- Lets the user read a lit display, 160 x 24 mm, through the closed front flap of a video recorder.
- It lies in a recess in the flap's outer face. Datum: middle of the recess's lower edge.
- The recess is 208 mm wide, 39.5 mm high and 2 mm deep, and open at the bottom.
- Its floor bows outward by 7 mm at the lower middle. The bow fades in straight lines to nothing 40 mm up, and levels out 115 mm to each side.
- Behind it the flap has an opening 192 mm wide, from 8 to 35 mm up.
- The outer face must continue the flap's surface. The unlit display should not show.
- Fingers and dusting cloths touch it daily.
- 100,000 a year.

The bow changes with height, so the surface curves two ways, and a flat sheet can't be bent to it without stretching. The window is therefore injection moulded in acrylic, which is clear and resists scratches better than most clear plastics. A dark grey tint hides the unlit display.

It is an even 2 mm thick, measured front to back. That fills the recess flush and avoids thick places that would sink and distort the figures.

The outline is 207.2 mm wide, which leaves 0.4 mm at each end, with 0.3 mm at the top. The flap's opening is smaller than the recess, so a land 8 mm wide at the ends and bottom and 4.5 mm at the top takes the adhesive out of sight of the display.

The gate is on one end edge, away from the viewing area. There are no holes, clips or ribs to show through.

The part in FreeCAD (millimetres):

```python
"""Window. The front is toward -y. The recess's lower edge is at z = 17, and y = 0 is the flap's outer face where it has no bow."""

import math
import FreeCAD as App
import Part
from FreeCAD import Vector

front_z = 17
flap_seam = 16
draft = 0.6
chin = 7
crease_z = 57
bow_x = 115
window_x, window_t = 104, 2
lean = math.tan(math.radians(draft))


def bezier(points):
    curve = Part.BezierCurve()
    curve.setPoles(points)
    return curve.toShape()


def section(z, bow):
    """The window's plan at a height, bowed out toward the front."""
    front = [Vector(x, y, z) for x, y in [(-bow_x, 0), (-65, 0), (0, -bow * 8 / 3), (65, 0), (bow_x, 0)]]
    back = [p + Vector(0, window_t, 0) for p in reversed(front)]
    return Part.Wire([
        bezier(front),
        Part.makeLine(front[-1], back[0]),
        bezier(back),
        Part.makeLine(back[-1], front[0]),
    ])


def window_outline():
    """The window's extent seen from the side, with the drafted lower edge."""
    top = crease_z - 0.8
    half = window_x - 0.4
    side = [(flap_seam, front_z), (flap_seam, top), (-20, top), (-20, front_z + (flap_seam + 20) * lean)]
    points = [Vector(-half, y, z) for y, z in side]
    face = Part.Face(Part.makePolygon(points + points[:1]))
    return face.extrude(Vector(2 * half, 0, 0))


# bowed out at the lower edge, flat 40 mm above it
pane = Part.makeLoft([section(front_z, chin), section(crease_z, 0)], True, True)
window = pane.common(window_outline())

result = window
Part.show(result)
```
